At the top of a laboratory lift column, one part ties two 16 mm guide bars, 84 mm apart, to a steel upright and stops the rising carriage; we need 3,000 a year. Measured from the midpoint between the bars, the upright's two M6 threads lie 21 mm back and 15 mm to each side; its top is the seating plane, the bars end 6 mm above it, and the carriage strikes two 10 mm rubber buffers under the part, 6 mm forward and 22 mm to each side. A gas spring drives the carriage up with 130 N at most, the head's 46 N m bends the bars, whose feet are about 440 mm lower, and a moving hood leaves 62 mm to each side, 16 mm forward and 35 mm back.

A flat plate does both jobs, so it is laser-cut from 6 mm aluminium, with no bends. The bar holes are then drilled and reamed to 16.05 mm, because they place the bar tops; a laser edge is too rough for that fit.

The bars locate the plate and the upright holds it. The screw holes are therefore 7 mm for M6, so the plate settles on the bars and is then clamped, with nothing to adjust.

With the bars taken as hinged at the foot, the head pushes their tops with 46,000 / 440 = 105 N in all. About 5 mm of metal or more surrounds each bore.

The buffers sit 27 mm ahead of the screws. At the screw line the plate is 84 mm wide, or 70 mm less its holes: 130 x 27 / (70 x 6² / 6) = 8 MPa, which is little for this alloy. The outline, 112 x 44 mm with its rear corners cut off, stays inside the hood.

The model, in CadQuery:

```python
"""Bridge. The origin lies on the seating plane, 34 mm forward of the midpoint between the bars; Y points back, Z up."""

import cadquery as cq

BARS = [(-42, 34), (42, 34)]
BAR_SEAT = 16.05
BRIDGE_T = 6
UPRIGHT_Y = 55
UPRIGHT_PORTS = [(x, UPRIGHT_Y) for x in (-15, 15)]

bore = BAR_SEAT

bridge = (
    cq.Workplane("XY")
    .polyline([(56, 21), (56, 47), (24, 65), (-24, 65), (-56, 47), (-56, 21)])
    .close()
    .extrude(BRIDGE_T)
    .edges("|Z")
    .fillet(5)
    .faces(">Z")
    .workplane(origin=(0, 0, 0))
    .pushPoints(BARS)
    .hole(bore)
    .faces(">Z")
    .workplane(origin=(0, 0, 0))
    .pushPoints(UPRIGHT_PORTS)
    .hole(7)
)

result = bridge
```
